- Drives the hollow input shaft of a robot's base gear from a motor beside it.
- Belt: HTD 5M, 15 mm wide, 425 mm long. The motor's pulley has 28 teeth and flanges, and stands 124.5 mm away. The gear must turn at two thirds of the motor's speed.
- Input shaft: 50 mm outside, 35 mm bore, with six M4 threads on a 42.5 mm circle in its end face. That face lies 3 mm on the gear's side of the belt's middle plane.
- A cable sleeve of 33 mm diameter, which doesn't turn with the shaft, lies inside the bore and passes right through the pulley.
- Torque up to about 10 N m, speed up to 3,300 rpm, both directions.
- 800 needed yearly, for dry indoor use.

Two thirds of the motor's speed from 28 teeth means 42 teeth, about 65.7 mm across the tips. Bar with the tooth form already on it is sold in 6061, so the pulley only has to be turned and drilled.

The sleeve rules out a hub with an end screw. Instead a 6 mm web lies in the belt's middle plane and is screwed to the shaft's face. On the gear's side a 50 mm recess, 5.5 mm deep, centres the pulley on the shaft. On the other side a 51 mm recess takes the screw heads, which reach 24.75 mm from the axis. Behind the tooth roots about 5 mm of metal remains. The web's bore matches the shaft's 35 mm, leaving 1 mm all round the sleeve.

At 10 N m each screw carries only 10/(0.02125 x 6) = 78 N, so friction drives the pulley. It is 17 mm wide for the 15 mm belt and has no flanges, because the motor's pulley guides the belt.

The model, in CadQuery:

```python
"""Pulley 1."""

from math import acos, asin, atan2, copysign, cos, hypot, pi, radians, sin
import cadquery as cq

LEAD_IN = 0.5
CLEAR = {3: 3.4, 4: 4.5, 5: 5.5, 6: 6.6, 8: 9, 16: 18}
# flange, pilot, hub, length, flange_from, flange_to, case_bolts, hub_bolts, shaft, hollow, pulley
GEARS = {1: (181, 150, 130, 58, 14, 34, (166, 12, 8), (100, 8, 8), 50, 35, 35),  # bolts: circle, count, thread
         2: (159, 134, 118, 65, 16, 36, (147, 16, 6), (98, 12, 8), 24, 0, 33),
         3: (133, 112, 96, 49, 10, 26, (123, 12, 5), (82, 12, 6), 24, 0, 30),
         4: (110, 92, 84, 33, 20, 28, (102, 12, 4), (70, 8, 6), 40, 29, 21),
         5: (70, 54, 44, 22, 0, 7, (63, 8, 3), (30, 6, 4), 15, 0, 10),
         6: (62, 48, 42, 26, 6, 20, (56, 8, 3), (34, 8, 3), 15, 0, None)}
BELT_PITCH = 5
PITCH_LINE = 0.57
GROOVE, GROOVE_DEPTH, GROOVE_FLARE, TOOTH_TIP = 3.2, 2.2, 8, 0.45
# length, width, small, large
BELTS = {1: (425, 15, 28, 42), 2: (590, 15, 28, 42), 3: (565, 15, 28, 42),
         4: (270, 9, 24, 32), 5: (360, 9, 18, 24), 6: (480, 9, 18, 18)}
PULLEY_WIDTH, PULLEY_WEB, PULLEY_BOLTS = {15: 17, 9: 10}, {1: 6, 4: 4}, {1: (42.5, 6, 4), 4: (34.5, 6, 3)}


def toward(point, length, degrees):
    return point[0] + length * cos(radians(degrees)), point[1] + length * sin(radians(degrees))


def outline(circles):
    """The wire round a list of circles."""
    def point(circle, angle):
        return circle[0] + circle[2] * cos(angle), circle[1] + circle[2] * sin(angle)
    pairs = list(zip(circles, circles[1:] + circles[:1]))
    normals = [atan2(b[1] - a[1], b[0] - a[0]) - acos((a[2] - b[2]) / hypot(b[0] - a[0], b[1] - a[1])) for a, b in pairs]
    wire = cq.Workplane("XY").moveTo(*point(circles[0], normals[-1]))
    for k, (a, b) in enumerate(pairs):
        sweep_angle = (normals[k] - normals[k - 1]) % copysign(2 * pi, a[2])
        wire = wire.threePointArc(point(a, normals[k - 1] + sweep_angle / 2), point(a, normals[k]))
        wire = wire.lineTo(*point(b, normals[k]))
    return wire.close()


def pulley_radius(teeth):
    return teeth * BELT_PITCH / 2 / pi - PITCH_LINE


def pulley_teeth(teeth):
    """The section of an HTD 5M pulley: round roots, flared flanks, rounded tips."""
    root, tips = pulley_radius(teeth) - GROOVE_DEPTH + GROOVE / 2, pulley_radius(teeth) - TOOTH_TIP
    mouth = GROOVE_FLARE + asin((GROOVE / 2 + TOOTH_TIP - root * sin(radians(GROOVE_FLARE))) / tips) * 180 / pi
    groove = (tips, -mouth, TOOTH_TIP), (root, 0, -GROOVE / 2), (tips, mouth, TOOTH_TIP)
    return outline([(*toward((0, 0), reach, 360 * k / teeth + aside), r) for k in range(teeth) for reach, aside, r in groove])


axis = 1

*_, shaft, hollow, _ = GEARS[axis]
_, belt_width, _, large = BELTS[axis]
width, web, bolts = PULLEY_WIDTH[belt_width], PULLEY_WEB[axis], PULLEY_BOLTS[axis]

# The fitting bore with its lead-in, the hollow through the web, and the recess above
bore = (
    cq.Workplane("XZ")
    .polyline([
        (0, -width / 2),
        (shaft / 2 + LEAD_IN, -width / 2),
        (shaft / 2, -width / 2 + LEAD_IN),
        (shaft / 2, -web / 2),
        (hollow / 2, -web / 2),
        (hollow / 2, web / 2),
        ((shaft + 1) / 2, web / 2),
        ((shaft + 1) / 2, width / 2),
        (0, width / 2),
    ])
    .close()
    .revolve(360, (0, 0), (0, 1))
)

# The bolt circle straddles the first axis
bolt_holes = (
    cq.Workplane("XY")
    .polarArray(bolts[0] / 2, 180 / bolts[1], 360, bolts[1])
    .circle(CLEAR[bolts[2]] / 2)
    .extrude(web, both=True)
)

result = pulley_teeth(large).extrude(width / 2, both=True).cut(bore).cut(bolt_holes)
```
